Small part, but it does two jobs: it is the nut for a servo's four mounting screws, and it drags the motor along to tension a belt.

It lives in a pocket 47.4 long, 42.4 high and 7 deep, with 5.5 mm corner radii. Datum is the motor's axis and the pocket's floor. Four M4 screws on a 46 mm circle, at the corners of a square, come through the floor and reach 6 mm in. A pulley hub 18 mm across passes through the middle. An M3 draw screw enters from one short side of the pocket, on the centreline, 3 mm above the floor. The part must slide 5 mm along the pocket and must not turn.

The belt pulls with 78 N; the motor's peak torque is 0.95 N m. Dry and enclosed. Make 1,000 a year.

A 42 mm square fills the pocket's height to 0.2 mm on each side, so the walls stop it from turning, and leaves 5.4 mm of its length for the travel. Corners of 6 mm clear the pocket's 5.5.

It is 6 mm thick, the full reach of the M4 screws, and stays 1 mm below the pocket's rim. The M3 draw thread runs in from the middle of one edge, with 1.5 mm of metal on each side of it. It is 10.5 long before it meets the centre hole, far more than 78 N needs, so the screw stays engaged over the whole travel.

The centre hole is 21, or 1.5 mm clear round the pulley's hub.

With a flat outline and no fitted surface, it is laser cut from 6061-T6 plate. The draw screw's hole, which runs in from the edge where the laser can't cut it, is then drilled in a jig, and all five holes are tapped.

CAD program (CadQuery, mm):

```python
"""Nut plate."""

import cadquery as cq

NUT_PLATE_W, NUT_PLATE_T, NUT_PLATE_R, NUT_PLATE_HOLE = 42, 6, 6, 21
MOTOR_PCD = 46
SIDES = (-1, 1)
MOTOR_HOLES = [(a * MOTOR_PCD / 8**0.5, b * MOTOR_PCD / 8**0.5) for a in SIDES for b in SIDES]

plate = (
    cq.Workplane("XY")
    .box(NUT_PLATE_W, NUT_PLATE_W, NUT_PLATE_T, centered=(True, True, False))
    .edges("|Z")
    .fillet(NUT_PLATE_R)
    .faces(">Z")
    .workplane(origin=(0, 0, NUT_PLATE_T))
    .hole(NUT_PLATE_HOLE)
    .pushPoints(MOTOR_HOLES)
    .hole(4)
)

side_hole = (
    cq.Workplane("YZ", origin=(0, 0, NUT_PLATE_T / 2))
    .circle(3 / 2)
    .extrude(NUT_PLATE_W / 2)
)

result = plate.cut(side_hole)
```
